- Insulating tube round the lower end of a 24 kV, 50 Hz transformer bushing. It stands between an earthed flange above and a live metal ring below.
- Both ends meet the same flat seat, given as diameters on the common axis: O-ring groove 299–317 mm, then a cushion 317–338 mm, 1 mm thick.
- A 281 mm spigot stands 10 mm out of each seat. A liner made to measure fits it to any bore from 283 to 301 mm.
- Metal to metal, at least 130 mm both through the tank's oil and along the surface.
- Room: 345 mm outside diameter, 195 mm height.
- Voltage: 14 kV to earth in service, 125 kV impulse.
- Load: permanent axial clamping of 71 kN, an estimated 76 kN when cold, and 2 bar of oil pressure inside.
- Oil on both sides, from −25 °C to just under 105 °C.
- 300 a year.

The tube must insulate and carry a permanent clamp load in hot oil. Porcelain does both without creeping. It is turned as clay, fired, and ground on the end faces only. Firing varies by about 3%, so the 292 mm bore may come out anywhere from 283 to 301 mm, which the liners take up.

The height is 152 mm. With two 1 mm cushions that puts 154 mm between the metal seats, against 130 mm required, so the outside can stay a plain cylinder without sheds.

The wall is 21 mm, for an outside diameter of 334 mm. Less its 1.5 mm chamfers, the end face spans 295 to 331 mm. It covers the O-ring groove and bears on 7 mm of the cushion's width, about 7,100 mm²: 76,000 / 7,100 = 10.7 MPa, or about 38 MPa on a shell fired 3% small. Oil pressure adds little tension at the bore: 0.2 × (167² + 146²) / (167² − 146²) = 1.5 MPa.

The part in build123d (millimetres):

```python
"""Oil insulator."""

from build123d import *

EDGE = 1.5  # chamfer of rims
SHELL_R = 167
SHELL_BORE_R = 146  # as fired; only the ends are ground
OIL_SHELL_H = 152


def rim(r, z0, z1):
    """Section of a rim with both edges chamfered, from the bottom up."""
    return [(r - EDGE, z0), (r, z0 + EDGE), (r, z1 - EDGE), (r - EDGE, z1)]


def shell_wall(h):
    """Section of a porcelain's wall."""
    return [*rim(SHELL_R, 0, h), (SHELL_BORE_R + EDGE, h), (SHELL_BORE_R, h - EDGE), (SHELL_BORE_R, EDGE), (SHELL_BORE_R + EDGE, 0)]


with BuildPart() as shell:
    with BuildSketch(Plane.XZ):
        Polygon(*shell_wall(OIL_SHELL_H), align=None)
    revolve(axis=Axis.Z)

result = shell.part
```
